- Presses a trailing wheel arm down on the left side of a tracked vehicle.
- Datum: the arm's pivot axis, seen from the left with the vehicle's rear to the right.
- On the hull, a 20 mm pin stands 70 mm straight above the pivot.
- On the arm, a 20 mm axle stub lies 125 mm from the pivot, to the rear and 40 degrees below level. It rises to 16 degrees below level.
- A 56 mm plastic mandrel surrounds the pivot.
- Between hull wall and arm there is 62 mm.
- Torque on the arm: at least 15 N m hanging, at least 55 N m at the top.
- Mud, salt and constant movement; 600 a year.

Torque must more than triple within 24 degrees, so the spring is stiff and only lightly wound at rest. Wire of 10 mm in about 4.3 turns on a 70 mm mean diameter gives 1.75 N m a degree. Wound by 11 degrees with the arm hanging, it gives 19 N m, and 61 N m at the top. Coiled to its fitted shape it would give nothing hanging and only 42 N m at the top, so the program draws it free, with its long leg 11 degrees lower than on the stub of the hanging arm. At fitting the leg is lifted by these 11 degrees, which takes some 145 N at its tip.

Bending stress there is 32 x 61 / (π x 0.01³) = 620 MPa, or about 690 on the inside of the coil. Hence tempered spring steel, powder coated against rust pits.

At 11 mm pitch the coil is 57 mm long, within the 62 mm. It is wound right-handed, so a rising arm closes it. Its 60 mm bore then shrinks to about 58.5 and still clears the mandrel.

Both legs leave the coil straight, 64 and 132 mm long, and run some 15 mm past pin and stub. No hooks are needed.

The part in CadQuery (millimetres):

```python
"""Left torsion spring, drawn free, as it is coiled; fitting it lifts the long leg by the preload.

The origin lies on the pivot axis, in the middle of the fixed leg's wire; Z points away from the hull.
X points from the pivot to the axle stub of the hanging arm, so all is turned 40 degrees anticlockwise from the view with level ground.
"""

from math import asin, atan2, cos, degrees, radians, sin
import cadquery as cq


def polar(r, angle, aside=0.0, centre=(0, 0)):
    a = radians(angle)
    return centre[0] + r * cos(a) - aside * sin(a), centre[1] + r * sin(a) + aside * cos(a)


SWING = 125
STOP_R = 70
STOP_ANGLE = 50
STOP_D = 20
PIN_D = 20
COIL_BORE = 60
FIXED_LEG = 64
MOVING_LEG = 132
LIGHT_SPRING = (10, 4, 11, 11)  # wire, whole coils, pitch, degrees of preload: 1.75 N m a degree, 19 N m hanging, 61 at the stop


def winding(spring):
    """The free coil's radius, the headings of its fixed and its moving leg, and the angle wound between them."""
    wire, coils, _, preload = spring
    r = (COIL_BORE + wire) / 2
    fixed = STOP_ANGLE + degrees(asin((r + (STOP_D + wire) / 2) / STOP_R))
    moving = 180 - degrees(asin((r + (PIN_D + wire) / 2) / SWING)) + preload  # lower than on the stub
    return r, fixed, moving, 360 * coils + 180 + fixed - moving


def spring_ends(spring, hand):
    """Tip of the fixed leg, the way from there to the coil, and tip of the moving leg."""
    r, fixed, moving, angle = winding(spring)
    (x0, y0), (dx, dy), (x1, y1) = polar(FIXED_LEG, fixed, -r), polar(-1, fixed), polar(MOVING_LEG, moving, r)
    return cq.Vector(hand * x0, y0, 0), cq.Vector(hand * dx, dy, 0), cq.Vector(hand * x1, y1, spring[2] * angle / 360)


spring = LIGHT_SPRING
hand = -1

(wire, _, pitch, _), (tip, way, last) = spring, spring_ends(spring, hand)
r, _, _, angle = winding(spring)
first = tip + way * FIXED_LEG
start = degrees(atan2(first.y, first.x))
turn = -hand * angle
coil_end = cq.Vector(*polar(r, start + turn), last.z)

# the coil stops short of both legs, to leave room for the bends
helix = (
    cq.Wire.makeHelix(pitch, 0.98 * last.z, r, lefthand=hand > 0)
    .rotate(cq.Vector(0, 0, 0), cq.Vector(0, 0, 1), start + 0.01 * turn)
    .translate(cq.Vector(0, 0, 0.01 * last.z))
    .Edges()[0]
)
fixed_leg = cq.Edge.makeLine(tip, tip + way * (0.9 * FIXED_LEG))
moving_leg = cq.Edge.makeLine(coil_end + (last - coil_end) * 0.05, last)


def bend(a, b):
    """A smooth curve from the end of one stretch to the start of the next."""
    return cq.Edge.makeSpline(
        [a.positionAt(1), b.positionAt(0)],
        tangents=[a.tangentAt(1), b.tangentAt(0)],
    )


path = cq.Wire.assembleEdges(
    [fixed_leg, bend(fixed_leg, helix), helix, bend(helix, moving_leg), moving_leg]
)

result = (
    cq.Workplane(cq.Plane(origin=tip, normal=way))
    .circle(wire / 2)
    .sweep(path, transition="transformed")
)
```
